- Carries one side of a subsea arm's elbow, below and outside the end of the upper link.
- Datum: shoulder axis, x along the link, z up.
- It lies on the outer face of the link's side plate, which spans z = -90 to 90 and ends at x = 638, but is cut away within 112 mm of the elbow axis.
- Elbow axis: (594, -130), with a flanged bush 34 mm outside. Load there: 14 kN.
- A 25 mm cylinder pin at (592, 65) passes through plate and cheek.
- Two 20 mm dowels stand 10 mm out of the plate at (440, -62) and (462, -28). M8 threads are at (537, 34) and (405, -51).
- The forearm turns in the cut-away, its outer face flush with the side plate's. Flange, shim and play need 3 mm beside it.
- A sensor strap fixes to the outside at 80 and 146 mm above the elbow.
- Sea water. 10 a year.

Joining three load points with one flat triangle is the shortest path: elbow bush at the bottom, cylinder pin at the top, dowels at the rear. It is laser-cut from 12 mm aluminium 6061-T6.

The forearm needs 3 mm of side room, yet the cheek must lie flat on the side plate. So the inner face is milled back 3 mm within 115 mm of the elbow axis. That is 3 mm beyond the plate's cut edge, so the step cannot foul it.

This leaves 9 mm at the bush: 14,000 / (34 x 9) = 46 MPa. A 44 mm radius keeps 27 mm of metal round its hole.

Pin and dowels carry the load; two countersunk M8 screws only hold the cheek on. The dowel seats are blind, 10.3 mm deep, so the dowels cannot work outward. Two M8 threads take the sensor strap.

The part in build123d (millimetres):

```python
"""Near cheek, drawn flat: x runs along the link from the shoulder axis, y is the link's z, and z runs inward from the outer face."""

import math
from collections import namedtuple
from build123d import *

ELBOW = (594, -130)  # in the upper arm
WALL = 10
DEPTH = 180
LEAD_IN = 0.5
Bush = namedtuple("Bush", "bore d length flange_d flange_t")  # ISO 3547, flanged and lined with PTFE: they run in sea water without grease
MAIN_BUSH = Bush(30, 34, 16, 42, 2)
PIVOT_BUSH = Bush(25, 28, 11.5, 35, 1.5)
SHIM = 0.7
END_PLAY = 0.3
MAIN_THRUST, THRUST = [bush.flange_t + SHIM + END_PLAY for bush in (MAIN_BUSH, PIVOT_BUSH)]  # the gaps between the links
Size = namedtuple("Size", "bore tube rod pin bush width height back front spigot head piston seal guide groove cord tie tie_at stud pitch flats eye_w eye_r eye_l port_z port_to gallery gallery_d")
LARGE = Size(bore=50, tube=60, rod=25, pin=25, bush=(28, 30), width=62, height=64, back=21, front=17, spigot=7, head=20, piston=19, seal=(39, 4.2), guide=(28, 15), groove=(2, 3), cord=2.5,
             tie=8, tie_at=(25, 24), stud=16, pitch=1.5, flats=(22, 0, 7), eye_w=32, eye_r=22, eye_l=33, port_z=5, port_to=18, gallery=19.5, gallery_d=4)
UPPER_END, UPPER_CUT_R = 638, 112
KNUCKLE_PIN = (592, 65)
CHEEK_T, CHEEK_R, CHEEK_BOLTS = 12, 44, [(537, 34), (405, -51)]
CHEEK_DOWEL, CHEEK_DOWELS = (20, 20), [(440, -62), (462, -28)]  # with the knuckle pin they carry the elbow's load
ELBOW_STRAP_BOLTS = (80, 146)
ELBOW_STRAP_ANGLE = 90
X, Y, Z = Vector(1, 0, 0), Vector(0, 1, 0), Vector(0, 0, 1)
COARSE = {3: 0.5, 4: 0.7, 5: 0.8, 6: 1, 8: 1.25, 10: 1.5, 12: 1.75, 16: 2}
CLEARANCE = {3: 3.4, 4: 4.5, 5: 5.5, 6: 6.6, 8: 9, 10: 11, 12: 13.5, 16: 17.5}
Lobe = namedtuple("Lobe", "x y r")
Bore = namedtuple("Bore", "kind at way d depth sink pitch thread", defaults=(0, 0, 0))


def polar(r, angle, about=(0, 0)):
    return about[0] + r * math.cos(math.radians(angle)), about[1] + r * math.sin(math.radians(angle))


def outline(*corners):
    """A face through corners (x, y), rounded corners (x, y, r), and lobes, which it wraps like a belt."""
    if sum(a[0] * b[1] - a[1] * b[0] for a, b in zip(corners, corners[1:] + corners[:1])) < 0:
        corners = corners[::-1]
    centres = [Vector(c[0], c[1]) for c in corners]
    radii = [c.r if isinstance(c, Lobe) else 0 for c in corners]
    sides = []
    for k in range(len(corners)):
        n = (k + 1) % len(corners)
        run = centres[n] - centres[k]
        out = Vector(polar(1, math.degrees(math.atan2(run.Y, run.X) - math.acos((radii[k] - radii[n]) / run.length))))
        sides.append([centres[k] + out * radii[k], centres[n] + out * radii[n], Z.cross(out)])
    arcs = []
    for corner, before, after in zip(corners, sides[-1:] + sides, sides):
        if len(corner) == 3:
            if not isinstance(corner, Lobe):
                back = corner[2] * math.tan(math.radians(before[2].get_angle(after[2])) / 2)
                before[1], after[0] = before[1] - before[2] * back, after[0] + after[2] * back
            arcs.append(Edge.make_tangent_arc(before[1], before[2], after[0]))
    return Face(Wire(arcs + [Edge.make_line(a, b) for a, b, _ in sides if (b - a).length > 1e-6]))


def disc(d, at=(0, 0)):
    return Face(Wire.make_circle(d / 2, Plane(origin=(*at, 0))))


def prism(sketch, axis, start, end, mode=Mode.ADD):
    """Extrudes along an axis. The sketch lies in (y, z) for X, (x, z) for Y, and (x, y) for Z."""
    plane = {"X": Plane.YZ, "Y": Plane.XZ, "Z": Plane.XY}[axis]
    way = {"X": X, "Y": Y, "Z": Z}[axis]
    extrude(Pos(way * min(start, end)) * (plane * sketch), amount=abs(end - start), dir=way, mode=mode)


def drilled(at, way, d, depth, sink=0):
    return Bore("drill", Vector(at), way, d, depth, sink)


def countersunk(at, way, screw, depth):
    return drilled(at, way, CLEARANCE[screw], depth, round(2.24 * screw + 0.1, 1))


def seat(at, way, d, depth):
    """A blind, flat-bottomed hole that fits a pin."""
    return Bore("seat", Vector(at), way, d, depth, d + 2 * LEAD_IN)


def reamed(at, way, d, depth):
    return Bore("ream", Vector(at), way, d, depth, d + 2 * LEAD_IN)


def tapped(at, way, d, thread, pitch=None, depth=None):
    pitch = pitch or COARSE[d]
    return Bore("tap", Vector(at), way, d, depth or thread + 2 * pitch, 0, pitch, thread)


def tapped_through(at, way, d, depth, pitch=None):
    return tapped(at, way, d, depth, pitch, depth)


def core(bore):
    return round(bore.d - bore.pitch + 0.01, 1)


def drill(bores):
    tools = []
    for b in bores:
        r, sunk = b.d / 2, max(b.sink - b.d, 0) / 2
        points = [(0, r + sunk), (sunk, r)] if sunk else [(0, r)]
        points += [(b.thread, r), (b.thread, core(b) / 2), (b.depth, core(b) / 2)] if 0 < b.thread < b.depth else [(b.depth, r)]
        tool = Solid.revolve(outline((0, 0), *points, (b.depth, 0)), 360, Axis.X)
        tools.append(tool.moved(Plane(origin=b.at, z_dir=b.way).location * Rot(0, -90, 0)))
    add(tools, mode=Mode.SUBTRACT)


RELIEF_R = UPPER_CUT_R + 3


def cheek_holes(near):
    """The near cheek's outer face is z = 0, the far one's z = CHEEK_T."""
    outer, way = (0, Z) if near else (CHEEK_T, -Z)
    holes = [reamed((*ELBOW, outer), way, MAIN_BUSH.d, CHEEK_T), reamed((*KNUCKLE_PIN, outer), way, LARGE.pin, CHEEK_T), *[countersunk((*p, outer), way, 8, CHEEK_T) for p in CHEEK_BOLTS],
             *[seat((*p, CHEEK_T - outer), -way, CHEEK_DOWEL[0], CHEEK_DOWEL[1] - WALL + 0.3) for p in CHEEK_DOWELS]]
    return holes + [tapped_through((*polar(r, ELBOW_STRAP_ANGLE, ELBOW), outer), way, 8, CHEEK_T) for r in ELBOW_STRAP_BOLTS if near]


near = True

with BuildPart() as part:
    prism(outline(Lobe(*ELBOW, CHEEK_R), (UPPER_END, DEPTH / 2, 28), (560, DEPTH / 2, 10), (344, -50, 26), (409, -90, 30)), "Z", 0, CHEEK_T)
    prism(disc(2 * RELIEF_R, ELBOW), "Z", *((CHEEK_T - MAIN_THRUST, CHEEK_T) if near else (0, MAIN_THRUST)), Mode.SUBTRACT)
    drill(cheek_holes(near))

result = part.part
```
